A lid-mounted handle turns a switch through this shaft, with up to 6 N·m. Heights are from the deck, 0.2 mm below its lower end. A star wheel between 16.9 and 31.5 mm is driven by flats 5 mm apart within a 9.8 mm circle; a dowel, 2.5 × 8 mm, must sit just under it so that the shaft cannot be pulled out. A second dowel, 2.5 × 18 mm, locks the lid: it lies between a ledge at 39 mm and the handle's coupler, whose mouth is at 42.8 mm. The ledge has a slot that must let this dowel through only in OFF; it lies along the 8.4 mm side of the coupler's socket in ON, and across it in OFF. The socket measures 8.4 × 5.4 mm at its mouth, narrows to 8.1 × 5.1 mm and ends at 60.5 mm. The lid is fitted blind, so the shaft has to find its way into the socket. It sees damp air, and 50,000 are made a year.

Drawn flat bar of 8 × 5 mm already has the section that star and coupler need: its corners span 9.4 mm, inside the 9.8 mm circle. I saw free-cutting steel to 59.5 mm, turn the point, drill and ream two holes, and zinc plate it. No flat is machined.

The end is a 45° cone, 2.7 mm long at the bar's corners, down to 4 mm across, so that it slides into the socket when the lid is a little off. It stops 0.8 mm short of the socket's floor.

Both dowels press into 2.48 mm holes through the 5 mm thickness. The lower one sits 0.2 mm under the star, the upper one 1 mm above the ledge and 0.3 mm below the coupler.

The upper hole is the weakest place under torque. It leaves two strips of 2.76 × 5 mm, 5.2 mm apart, which carry about 83 MPa of mean shear at 6 N·m. The steel bears that well.

CAD program (FreeCAD, mm):

```python
"""Shaft. Flat bar, pointed to find the lid. Its lower pin, under the star, keeps it from being pulled out.
z = 0 is the shaft's lower end, 0.2 mm above the deck."""

import FreeCAD as App
import Part
from FreeCAD import Vector

PLAY = 0.2
THIN = 2
BASE_H = 45
LID_H = 55
BUSH_L = 3.5
RAIL_H = 7.5
RAIL_Z = 8.5
BODY_H = 33.5
STROKE = 4.5
WEAR = 1
DISC_T = 4
FOLLOWER_T = 4
STAR_SINK = 2.6
SHAFT_BAR = (8, 5)
SHAFT_L = 59.5
POINT_L = 3
POINT_D = 4
PIN_D = 2.5
PIN_HOLE = 2.48
LIFT = STROKE + WEAR
DECK_TOP = BODY_H + THIN
FOLLOWER_Z = DECK_TOP + LIFT + 0.5
CAM_Z = FOLLOWER_Z + FOLLOWER_T + LIFT
STAR_Z = CAM_Z + DISC_T - STAR_SINK
SHAFT_Z = DECK_TOP + PLAY
CAM_PIN_Z = STAR_Z - PLAY - PIN_D / 2 - SHAFT_Z  # along the shaft
BLOCK_Z = RAIL_Z + RAIL_H
FRONT_Z = BASE_H + LID_H
COUPLER_Z = FRONT_Z - BUSH_L - PLAY
LOCK_PIN_Z = COUPLER_Z - THIN - 0.3 - PIN_D / 2 - BLOCK_Z - SHAFT_Z  # along the shaft

r = POINT_D / 2 + POINT_L
width, depth = SHAFT_BAR
bar = Part.makeBox(width, depth, SHAFT_L, Vector(-width / 2, -depth / 2, 0))
profile = Part.makePolygon([
    Vector(0, 0, 0),
    Vector(r, 0, 0),
    Vector(r, 0, SHAFT_L - POINT_L),
    Vector(POINT_D / 2, 0, SHAFT_L),
    Vector(0, 0, SHAFT_L),
    Vector(0, 0, 0),
])
point = Part.Face(profile).revolve(Vector(0, 0, 0), Vector(0, 0, 1), 360)
shaft = bar.common(point)

holes = [
    Part.makeCylinder(PIN_HOLE / 2, 2 * depth, Vector(0, -depth, z), Vector(0, 1, 0))
    for z in (CAM_PIN_Z, LOCK_PIN_Z)
]
result = shaft.cut(holes).removeSplitter()
Part.show(result)
```
